A household robot is started and paused with one push button, and the receiver for its infrared remote sits on the board beneath. Needed: the cap that the finger presses, 60,000 a year.

1. Heights are from the board's upper face. The switch, 6 x 6 x 3.5 mm, has a round stem 3.5 mm across that ends at 7.0 mm. It works at 2.6 N over 0.25 mm and has its own return spring.
2. The cap moves in an oval ring with a bore of 31.5 x 19.5 mm. Below a height of 4.4 mm the ring widens to 35.7 x 23.7 mm.
3. The ring's top is at 10.2 mm, and the cap should be level with it.
4. The cap must not fall out, nor hold the switch down.
5. Infrared must reach the receiver, and light from lamps round the edge must get up into the ring.

Infrared has to come through the cap itself, so it is moulded in a tinted PC that passes it, and it stays unpainted.

The body is a hollow oval, 30.9 x 18.9 mm at its foot, which leaves about 0.3 mm a side in the ring. Its top is 1.6 mm thick and level with the ring at 10.2 mm.

A socket under the centre grips the stem over 2.3 mm with 0.03 mm of interference, so the cap rides on the switch and needs no spring. The socket ends 0.9 mm above the switch's body, well over the 0.25 mm stroke.

Four tabs, each 5 mm wide, reach out under the ring's ledge and keep the cap in. A full flange would shade the lamps; separate tabs let their light up between them. The tabs stop 0.4 mm below the ledge, so the ring never pushes the switch down.

CAD program (FreeCAD, mm):

```python
"""Button. Unpainted, of a tinted PC that passes the remote's infrared. It rides on the switch's stem; four tabs keep it in, with play so that it never holds the switch down. Z points up to the finger, and the board's upper face is at Z = 69.6."""

import math
import FreeCAD as App
import Part
from FreeCAD import Vector

FINE_DRAFT = 0.6
CORNER, RIB_ROOT = 0.8, 0.5  # radii of the inside corners between walls, and at the roots of thin ribs
RING_PLAN = (17, 11, 4, 22)
RING_TURNS = (55, 35)
RING_T = 1.3
BUTTON_Z = 79.8
TIGHT = 0.03
KEY_BOARD_Z = 69.6
RING_STEP_Z = 74
PLUNGER_D = 3.5
PLUNGER_TOP = KEY_BOARD_Z + 7
BUTTON_PLAY = 0.4


def polar(r, angle, centre, z):
    return Vector(centre[0] + r * math.cos(math.radians(angle)), centre[1] + r * math.sin(math.radians(angle)), z)


def drafted(inset, root, tip, draft=FINE_DRAFT):
    """The ring's plan raised from the height root to the height tip, leaning in by the draft."""
    lean = abs(tip - root) * math.tan(math.radians(draft))
    return Part.makeLoft([ring_plan(inset, root), ring_plan(inset + lean, tip)], True, True)


def bore(shape, d, mouth, floor, lead=0.3):
    """Cuts a hole with a lead-in at its mouth."""
    hole = Part.makeCylinder(d / 2, floor - mouth, Vector(0, 0, mouth))
    lead_in = Part.makeCone(d / 2 + lead, d / 2, lead, Vector(0, 0, mouth))
    return shape.cut(hole).cut(lead_in)


def arc(centre, r, start, end, z):
    return Part.Arc(*(polar(r, a, centre, z) for a in (start, (start + end) / 2, end))).toShape()


def level(shape, z):
    """The edges that lie flat at one height."""
    return [e for e in shape.Edges if all(abs(p.z - z) < 1e-4 for p in e.discretize(5))]


def oval(sizes, turns, inset, z):
    """Straight sides, and ends of a corner, a cheek and a tip arc that meet at the angles in turns."""
    half_l, half_w, corner, cheek = (size - inset for size in sizes)
    a, b = turns
    corner_y = half_w - corner
    cheek_y = corner_y + (corner - cheek) * math.sin(math.radians(a))
    tip = cheek + cheek_y / math.sin(math.radians(b))
    cheek_x = half_l - tip - (cheek - tip) * math.cos(math.radians(b))
    corner_x = cheek_x - (corner - cheek) * math.cos(math.radians(a))
    edges = []
    for s, turn in ((1, 0), (-1, 180)):
        edges += [
            arc((s * corner_x, -s * corner_y), corner, turn - 90, turn - a, z),
            arc((s * cheek_x, -s * cheek_y), cheek, turn - a, turn - b, z),
            arc((s * (half_l - tip), 0), tip, turn - b, turn + b, z),
            arc((s * cheek_x, s * cheek_y), cheek, turn + b, turn + a, z),
            arc((s * corner_x, s * corner_y), corner, turn + a, turn + 90, z),
            Part.makeLine(Vector(s * corner_x, s * half_w, z), Vector(-s * corner_x, s * half_w, z)),
        ]
    return Part.Wire(edges)


def ring_plan(inset, z):
    return oval(RING_PLAN, RING_TURNS, inset, z)


flange = RING_STEP_Z - BUTTON_PLAY
foot = flange - 1.2
ceiling = BUTTON_Z - 1.6

button = drafted(RING_T + 0.25, foot, BUTTON_Z)
button = button.makeFillet(0.6, level(button, BUTTON_Z))

# the lamps shine up between them
length = 3 * RING_PLAN[0]
tabs = Part.makeBox(length, 5, flange - foot, Vector(-length / 2, -2.5, foot))
tabs = tabs.fuse(Part.makeBox(5, length, flange - foot, Vector(-2.5, -length / 2, foot)))
tabs = tabs.common(Part.Face(ring_plan(-0.4, foot)).extrude(Vector(0, 0, flange - foot)))
button = button.fuse(tabs).removeSplitter()

# a hollow with a fillet round its floor
pocket = drafted(2 * RING_T + 0.2, foot, ceiling)
pocket = pocket.makeFillet(CORNER, level(pocket, ceiling))
button = button.cut(pocket)

# socket for the switch's stem
post_r = (PLUNGER_D + 2.3) / 2
post_h = ceiling - RING_STEP_Z
post_tip_r = post_r - post_h * math.tan(math.radians(FINE_DRAFT))
post = Part.makeCone(post_tip_r, post_r, post_h, Vector(0, 0, RING_STEP_Z))
button = button.fuse(post).removeSplitter()
root = [e for e in level(button, ceiling) if math.hypot(e.CenterOfMass.x, e.CenterOfMass.y) < 0.1]
button = button.makeFillet(RIB_ROOT, root)
button = bore(button, PLUNGER_D - TIGHT, RING_STEP_Z, PLUNGER_TOP)
button = bore(button, PLUNGER_D - 1.4, PLUNGER_TOP, BUTTON_Z - 1.4, 0.1)

result = button.removeSplitter()
Part.show(result)
```
